The trip latch of a circuit breaker swings on a plain axle between two plates. The axle takes a heavy blow at each closing, so it may have no groove or shoulder between them. Something else must keep the latch in the middle.
- The plates are 60 mm apart. The latch is 10 mm thick and must stay centred within a few tenths of a millimetre.
- The axle is 13.94 mm thick.
- The latch turns on a bush of 16 mm outside diameter, set flush in its hub. The hub is 26 mm across.
- A prop beside the latch swings to within about 11 mm of the axle's centre.
- The latch swings 20 degrees, 10,000 times, and must never bind between -40 and +40 °C.
- The blow passes through the axle; sideways there is next to no load.
- Two are used in each breaker, which makes 1,200 a year.

A loose sleeve on each side of the latch fills the space to the plate and leaves the axle plain.

From latch to plate there are (60 - 10) / 2 = 25 mm. Each sleeve is 24.8 mm long, so the latch has 0.4 mm of play in all: enough to swing freely, and little enough to stay centred. The 14 mm bore slides onto the axle with 0.06 mm to spare.

The outside diameter is 18 mm. It has to exceed the bush's 16 mm, so that the sleeve also bears on the latch's steel and not on the bush's edge alone. It also has to stay clear of the prop, and at 9 mm radius it does so by about 2 mm.

With no load to speak of, bright S235 bar will do. The sleeve is reamed, parted off and faced to length, since the length sets the play. Its ends are chamfered by 0.3 mm, and it is zinc-plated.

The part in CadQuery (millimetres):

```python
"""Latch sleeve."""

import cadquery as cq

CHASSIS_IN = 30
LATCH_T = 10
LATCH_BORE = 14
LATCH_SLEEVE_D, LATCH_SLEEVE_L = 18, CHASSIS_IN - LATCH_T / 2 - 0.2  # one on each side of the latch

edge = 0.3

result = (
    cq.Workplane("XY")
    .circle(LATCH_SLEEVE_D / 2)
    .extrude(LATCH_SLEEVE_L)
    .faces("<Z or >Z")
    .edges()
    .chamfer(edge)
    .cut(cq.Workplane("XY").circle(LATCH_BORE / 2).extrude(LATCH_SLEEVE_L))
)
```
